- One of two identical shelves, one above the other, that store a spare hitch pin on a tractor's nose.
- Pin: 25.4 mm in diameter and 105 mm long, with a 35 mm head. It hangs by its head and is lifted out upward by hand.
- Datum: pin axis. The upright backing plate that carries the shelf has its face 33 mm behind it and is 140 mm wide.
- The pin weighs 0.5 kg. Allow for a boot on the front edge, 1 kN.
- Nothing may stand more than 50 mm ahead of the axis.
- Outdoors; hands reach in here.
- Ten a year.

A stored pin weighs almost nothing, so the boot decides. The shelf is a flat piece of S355, laser-cut from 12 mm plate and welded along its full 140 mm back edge. With 1 kN at the front edge, 73 mm out, the root sees 73,000 / 3360 = 22 MPa. Thinner plate would carry that too; 12 mm gives the pin a longer seat and pulls less in welding.

The hole is 25.9 mm, half a millimetre over the pin, so the pin drops in by hand and its 35 mm head can't follow. The shelf narrows toward the front, which ends 40 mm ahead of the axis with corners of 25 mm radius. Tumbling takes the sharp edge off before welding and painting, since hands come here.

CAD program (CadQuery, mm):

```python
"""Parking jaw."""

import cadquery as cq

PLATE_T = 12
TOP_PLATE_X, TOP_PLATE_L = -1010, 265
FRONT_X = TOP_PLATE_X + TOP_PLATE_L  # front face of the headstock
JAW_AT, JAW_REACH = (-700, -190, 495), 85  # parking bracket for a spare pin
JAW_W = 140
LINK_HOLE = 25.9


def make_parking_jaw():
    back, tip = FRONT_X + PLATE_T - JAW_AT[0], FRONT_X + JAW_REACH - JAW_AT[0]
    return (
        cq.Workplane("XY")
        .polyline([(back, -JAW_W / 2), (tip, -50), (tip, 50), (back, JAW_W / 2)])
        .close()
        .extrude(PLATE_T)
        .edges("|Z")
        .edges(">X")
        .fillet(25)
        .faces(">Z")
        .workplane(origin=(0, 0, 0))
        .hole(LINK_HOLE)
    )


result = make_parking_jaw()
```
